Under a waterproof drone, a clear bowl covers the camera. This part joins the bowl to the hull and sets it low enough for the camera to see ahead. IP67, salt water, 2,500 a year.

Datum: the flat belly, on the hull's axis, rear at +y, mm. Six pilot holes for 2.9 mm screws lie at radius 61, the first at 30 degrees. Cable grommets on the belly reach out to radius 54.5. The bowl's flat rim belongs at z = -34; it is 158 across, with eight holes for M2 x 6 screws at radius 76, the first at 0 degrees, and is 3 thick. Seal rings of 132 x 1.5 and 143 x 1.5 are available for the two faces.

Behind, a bracket starts at y = 73 close to the belly, and a block at y = 80 from z = -27 down. The camera hangs from the hull, not from this part.

Two flat sealing faces 34 mm apart, joined by a thin wall, make a simple moulding. I use ASA and part the tool at the underside of the outer rim, so both flanges release without side actions.

The upper flange turns inward and the lower one outward. That keeps the six hull screws inside their seal ring, in the dry, and the eight bowl screws outside theirs, where a driver reaches them. No screw crosses a seal.

Each groove is 2 mm wide and 1.15 mm deep, so a 1.5 mm ring is squeezed by 0.35 mm, or 23%.

The bore is 112 mm across and clears the grommets. The wall is 2.5 mm thick and reaches radius 71, which passes the bracket behind. The rim ends at 79, just short of the block.

Both flanges are 3 mm thick. The rim's holes take brass inserts, pressed in from above, so that the bowl's screws pull them further in and not out.

CAD program (CadQuery, mm):

```python
"""Collar."""

import cadquery as cq

WALL = 2.5
CLEAR_D = 3.4
COLLAR_R, COLLAR_H, COLLAR_BORE_R, RIM_R, RIM_T = 71, 34, 56, 79, 3
RIM_SCREW_R, RIM_SCREWS = 76, 8
COLLAR_SCREW_R, COLLAR_SCREWS = 61, 6
COLLAR_RING, BOWL_RING, RING_GROOVE = (132, 1.5), (143, 1.5), (2, 1.15)
RIM_INSERT = 3


def half_section(points, radii=None):
    """Half section of a round piece through (r, z) points; radii rounds the corners that it numbers."""
    sketch = cq.Sketch().polygon([*points, points[0]])
    for corner, radius in (radii or {}).items():
        nearest = cq.selectors.NearestToPointSelector((*points[corner], 0))
        sketch = sketch.reset().vertices(nearest).fillet(radius)
    return sketch.reset()


r, low = COLLAR_R, RIM_T - COLLAR_H
section = half_section(
    [
        (COLLAR_BORE_R, 0),
        (r - 0.4, 0),
        (r + 0.1, low),
        (RIM_R - 0.05, low),
        (RIM_R, -COLLAR_H),
        (r + 0.15 - WALL, -COLLAR_H),
        (r - 0.35 - WALL, -RIM_T),
        (COLLAR_BORE_R + 0.05, -RIM_T),
    ],
    {2: 1, 6: 1},
)
collar = cq.Workplane("XZ").placeSketch(section).revolve(360, (0, 0, 0), (0, 1, 0))

for (bore, cord), z, way in ((COLLAR_RING, 0, -1), (BOWL_RING, -COLLAR_H, 1)):
    groove = (
        cq.Workplane("XY", origin=(0, 0, z))
        .circle((bore + cord + RING_GROOVE[0]) / 2)
        .circle((bore + cord - RING_GROOVE[0]) / 2)
        .extrude(way * RING_GROOVE[1])
    )
    collar = collar.cut(groove)

collar = (
    collar.copyWorkplane(cq.Workplane("XY"))
    .polarArray(COLLAR_SCREW_R, 180 / COLLAR_SCREWS, 360, COLLAR_SCREWS)
    .hole(CLEAR_D)
)
collar = (
    collar.copyWorkplane(cq.Workplane("XY"))
    .polarArray(RIM_SCREW_R, 0, 360, RIM_SCREWS)
    .hole(RIM_INSERT)
)

result = collar
```
